We need 900 a year of the moving half of a drone arm's folding joint. It carries the motor's tube and swings 90° down for transport.

Take the arm's axis at the seam as datum, x outboard, z up. The fixed half has a flat face at x = 0 and a fork with a 10.2 mm gap. The hinge is a 6 mm screw at x = -8.5, z = -32, in a bronze bush 8 mm outside and 10 long. At 90° the fork's teeth must be met 12 to 21 mm from the hinge; with the arm level, that contact plane runs from the hinge 45° down and outboard.

The carbon tube, 39.95 mm outside, starts at x = 12. Inboard of it, from x = 0.5, a nylon liner 35.95 mm outside and 11.5 long is glued in; the motor's leads run through it and bend over it as the arm folds. A latch link, 4 mm thick, pulls on a 4 mm pin at x = 16, z = 34. The shut latch lever straddles the top with cheeks 10.4 mm apart. Its spring catch needs a level seat at z = 24.5, with two M3 screws at x = 31.7 and 38.7.

The motor lifts with 216 N at x = 457, in rain and spray.

Thrust turns the part up about the hinge with 216 × 0.4655 = 100 N m, and the butt face 55 mm above resists. The tongue therefore pulls on its bush with 1.8 kN.

An extruded 6061-T6 section gives ring, rib and crest in one piece; sawing and milling do the rest. Inboard of the seam the 22 mm rib is cut down to a 10 mm tongue. Beside the 8 mm bush hole it keeps (16 - 8) × 10 = 80 mm², so it bears 23 MPa. Outboard, the full rib forms the heel that lands on the fork at 90°.

The crest is 10 mm wide to pass between the lever's cheeks. A 4.2 mm slot in it takes the link, with the pin pressed in across, and the catch's seat is milled behind.

The tube's bore has a shoulder at x = 12 and gives 52 mm of grip. A sawn slit, two M3 screws and rivet holes hold the tube. The slit takes a stock 63 mm saw centred at z = -49.5, from x = 46 outward. A 50 mm one centred 6 mm below the clamp's lugs would run its 13 mm arbor into them; the larger saw turns 14.5 mm below, which leaves room for collars up to 28 mm across, and clears the heel by 3 mm. The part is anodised.

The model, in CadQuery:

```python
"""Fold outer."""

import math
import cadquery as cq

BORE_D = 40
TUBE_ID = 36
SLEEVE_R = 23
LUG_Z, PINCH_Z, SLIT = -35, -29.5, 1.5
RIVET_HOLE = 4.1
OUTER_L = 64
FOLD_STOP = 12
RIB_HALF, CREST_HALF, LAND = 11, 5, 23.5
RIB_DEPTH, CREST_H = 48, 40  # the profile that both halves are cut from
PIVOT = (-8.5, -32)
BUSH_D = 8
TONGUE_R = 8
STOP_REACH, STOP_TIP_R = (11.8, 21), 3  # the folded arm's heel lands on the fork's teeth between these distances from the pivot
OUTER_PINCH_X = (49, 58.5)
OUTER_RIVET_X = 44
SAW_R = 31.5  # a stock 63 mm saw, whose arbor and collars pass below the lugs
SAW_Z = -49.5
OUTER_SAW_X = 46
FOLD_RANGE, BLEND, SEAM_CHAMFER = 90, 4.5, 1
MOUTH_CHAMFER = 0.5
LEVER_PIN, KNEE_PIN, LINK_PIN = (-6, 35), (68, 28.5), (16, 34)  # the knee lies past dead centre
LEVER_SLOPE = math.atan2(LEVER_PIN[1] - KNEE_PIN[1], KNEE_PIN[0] - LEVER_PIN[0])
LINK_SLOT = 4.2
LINK_SLOT_Z = 28.5
EYE_R = 4.5
PEG_AT = (41, 4.5)
CATCH_SEAT = 24.5
CATCH_PITCH = 7
PIN_PRESS = 3.98
SCREW_D, SCREW_CLEAR = 3, 3.4


def belt(circles):
    """The outline in XZ that runs anticlockwise round circles (x, z, radius); a negative radius is a hollow."""
    runs = []
    for (x0, y0, r0), (x1, y1, r1) in zip(circles, circles[1:] + circles[:1]):
        way = math.atan2(y1 - y0, x1 - x0) + math.asin((r0 - r1) / math.hypot(x1 - x0, y1 - y0))
        out = (math.sin(way), -math.cos(way))
        runs.append(((x0 + out[0] * r0, y0 + out[1] * r0), (x1 + out[0] * r1, y1 + out[1] * r1)))
    line = cq.Workplane("XZ").moveTo(*runs[0][0])
    for (_, b), (c, _) in zip(runs, runs[1:] + runs[:1]):
        line = line.lineTo(*b)
        if math.dist(b, c) > 1e-6:
            line = line.tangentArcPoint(c, relative=False)
    return line.close()


def stop_face():
    """The hollow and the tip at the ends of the stop face, which points from the pivot down and toward +x."""
    sin, cos = math.sin(math.radians(FOLD_RANGE / 2)), math.cos(math.radians(FOLD_RANGE / 2))
    return [(PIVOT[0] + sin * reach + cos * r, PIVOT[1] - cos * reach + sin * r, r)
            for reach, r in zip(STOP_REACH, (-BLEND, STOP_TIP_R))]


PEG_X = LEVER_PIN[0] + PEG_AT[0] * math.cos(LEVER_SLOPE) + PEG_AT[1] * math.sin(LEVER_SLOPE)
CATCH_SCREWS = [(PEG_X - CATCH_PITCH / 2, 0), (PEG_X + CATCH_PITCH / 2, 0)]

# sleeve and clamp lugs
half = cq.Workplane("YZ").circle(SLEEVE_R).extrude(OUTER_L)
lugs = (
    cq.Workplane("XZ")
    .polyline([(0, 0), (0, -LAND), (41, -LAND), (43, LUG_Z), (OUTER_L, LUG_Z), (OUTER_L, 0)])
    .close()
    .extrude(RIB_HALF, both=True)
    .edges(cq.selectors.NearestToPointSelector((41, 0, -LAND)))
    .fillet(BLEND)
    .edges(cq.selectors.NearestToPointSelector((43, 0, LUG_Z)))
    .fillet(3)
)
half = half.union(lugs)

# pivot tongue with the stop face
tongue = belt([
    (*PIVOT, TONGUE_R), *stop_face(), (20, -LAND - BLEND, -BLEND), (21, -LAND, 0),
    (21, -SLEEVE_R, 0), (0, -SLEEVE_R, 0), (0, PIVOT[1] + TONGUE_R, 0),
]).extrude(RIB_HALF, both=True)
half = half.union(tongue)
for s in (-1, 1):
    half = half.cut(
        cq.Workplane("XY")
        .box(TONGUE_R - PIVOT[0], RIB_HALF - CREST_HALF, RIB_DEPTH - LAND, centered=(False, True, False))
        .translate((PIVOT[0] - TONGUE_R, s * (RIB_HALF + CREST_HALF) / 2, -RIB_DEPTH))
    )

# crest with the slotted eye for the link
half = half.union(cq.Workplane("XY").box(OUTER_L, 2 * CREST_HALF, LAND, centered=(False, True, False)))
crest = belt([
    (3, 0, 0), (54, 0, 0), (54, LAND, 0), (46, CATCH_SEAT, 0), (26, CATCH_SEAT + BLEND, -BLEND),
    (*LINK_PIN, EYE_R), (4, LAND + BLEND, -BLEND), (3, LAND, 0),
]).extrude(CREST_HALF, both=True)
half = half.union(crest)
half = half.cut(
    cq.Workplane("XY", origin=(0, 0, LINK_SLOT_Z))
    .box(40, LINK_SLOT, CREST_H - LINK_SLOT_Z, centered=(False, True, False))
)

# The bore with its shoulder for the tube, the lead-in for the liner, and the sawn slit of the clamp.
bore = (
    cq.Workplane("XY")
    .polyline([
        (0, 0),
        (0, TUBE_ID / 2 + SEAM_CHAMFER),
        (SEAM_CHAMFER, TUBE_ID / 2),
        (FOLD_STOP, TUBE_ID / 2),
        (FOLD_STOP, BORE_D / 2),
        (OUTER_L - MOUTH_CHAMFER, BORE_D / 2),
        (OUTER_L, BORE_D / 2 + MOUTH_CHAMFER),
        (OUTER_L, 0),
    ])
    .close()
    .revolve(360, (0, 0, 0), (1, 0, 0))
)
half = half.cut(bore)
half = half.cut(
    belt([(OUTER_SAW_X, SAW_Z, SAW_R), (OUTER_L + SAW_R, SAW_Z, SAW_R)]).extrude(SLIT / 2, both=True)
)

# Pinch screws along y: clear on the -y side of the slit, tapped beyond it.
pinch = cq.Workplane("XZ").pushPoints([(x, PINCH_Z) for x in OUTER_PINCH_X])
half = half.cut(pinch.circle(SCREW_CLEAR / 2).extrude(RIB_HALF))
half = half.cut(pinch.circle(SCREW_D / 2).extrude(-RIB_HALF))

# rivet holes, catch screws, and reamed holes for the pivot bush and the link pin
half = half.cut(
    cq.Workplane("XZ").center(OUTER_RIVET_X, 0).circle(RIVET_HOLE / 2).extrude(SLEEVE_R, both=True)
)
half = half.cut(
    cq.Workplane("XY", origin=(0, 0, CATCH_SEAT))
    .pushPoints(CATCH_SCREWS)
    .circle(SCREW_D / 2)
    .extrude(-(CATCH_SEAT - BORE_D / 2 + 0.1))
)
for at, d in ((PIVOT, BUSH_D - 0.02), (LINK_PIN, PIN_PRESS)):
    half = half.cut(cq.Workplane("XZ").center(*at).circle(d / 2).extrude(CREST_HALF, both=True))

result = half
```
